- Rear correction plane for balancing a 490 kg alternator rotor.
- Seat: ground shaft, Ø84 mm, running rearward from a Ø100 mm shoulder, which is the datum. The bearing housing begins 36 mm behind it.
- Balance weights: Ø25 x 8 mm, on the rear face, centred 120 mm from the axis. Each is held by an M8 x 20 screw. The heavy side may lie at any angle.
- The rotor is threaded through a 390 mm stator bore with this part on it.
- Speed: 1,500 rpm, with 2,250 rpm as the worst case. The part must not come loose on the shaft.
- Yearly need: 500.

What is asked for is a ring of threads that stays put on the shaft. I cut it from 12 mm C45 plate, then bore and grind it to 83.9 mm for a shrink fit. It must be warmed by 0.1 / (84 x 0.000012) = 100 K before it even reaches the seat's size, and more to slide on. Spinning at 2,250 rpm stresses the bore by about 7,850 x 236² x 0.825 x 0.135² = 6.6 MPa. That opens it by 6.6 / 206,000 x 84 = 0.003 mm, so the grip stays.

Twelve M8 threads, 30° apart, let two neighbouring weights share a correction that falls between them. Each screw has 12 mm left beyond its weight, and the plate gives thread over all of this.

At Ø270 mm the disc backs the whole weight, whose edge is 132.5 mm from the axis. Both ends of the bore have a 1.5 mm lead-in, so it can go on either way round.

The part in build123d (millimetres):

```python
"""Balance disc."""

from math import cos, radians, sin
from build123d import *

PRESS, LEAD_IN = 0.1, 1.5  # interference and chamfer of shrunk and pressed seats
THREADS = {3: (0.5, 2.5), 5: (0.8, 4.2), 6: (1, 5), 8: (1.25, 6.8), 10: (1.5, 8.5), 12: (1.75, 10.2), 20: (2.5, 17.5)}  # ISO 261 pitch, tap drill
BALANCE_SCREW_M = 8
BALANCE_R, BALANCE_HOLES, BALANCE_DISC_R, BALANCE_DISC_T = 120, range(0, 360, 30), 135, 12
ABUTMENT_D = 84
DOWN = (Align.CENTER, Align.CENTER, Align.MAX)


def polar(r, angle):
    return r * cos(radians(angle)), r * sin(radians(angle))


def annulus(outer_r, inner_r, z=0):
    with BuildSketch(Plane.XY.offset(z)) as s:
        Circle(outer_r)
        Circle(inner_r, mode=Mode.SUBTRACT)
    return s.sketch


def section(points, plane=Plane.XZ):
    """A closed outline of (u, v) or (u, v, corner radius); on the usual plane it is a half section (r, z)."""
    with BuildSketch(plane) as s:
        with BuildLine():
            Polyline([p[:2] for p in points], close=True)
        make_face()
        for u, v, r in (p for p in points if len(p) == 3):
            fillet(s.vertices().sort_by_distance((u, v, 0))[0], r)
    return s.sketch


def drill(places, d, depth):
    """Holes into the piece that is being built, against each place's z."""
    with Locations(*places):
        Cylinder(d / 2, depth, align=DOWN, mode=Mode.SUBTRACT)


def tap(places, size, length, depth=None):
    """Threads, drawn at their major diameter; in a blind hole the tap drill goes on to that depth."""
    drill(places, size, length)
    if depth:
        drill(places, THREADS[size][1], depth)


def bolt_circle(r, angles, z):
    return [(*polar(r, a), z) for a in angles]


def lead_in(d, z, way):
    revolve(section([(0, z - (d / 2 + LEAD_IN) * way), (d / 2 + LEAD_IN, z), (0, z)], Plane.YZ), Axis.Z, mode=Mode.SUBTRACT)


with BuildPart() as p:
    extrude(annulus(BALANCE_DISC_R, (ABUTMENT_D - PRESS) / 2), BALANCE_DISC_T)
    lead_in(ABUTMENT_D - PRESS, 0, -1)
    lead_in(ABUTMENT_D - PRESS, BALANCE_DISC_T, 1)
    tap(bolt_circle(BALANCE_R, BALANCE_HOLES, BALANCE_DISC_T), BALANCE_SCREW_M, BALANCE_DISC_T)

result = p.part
```
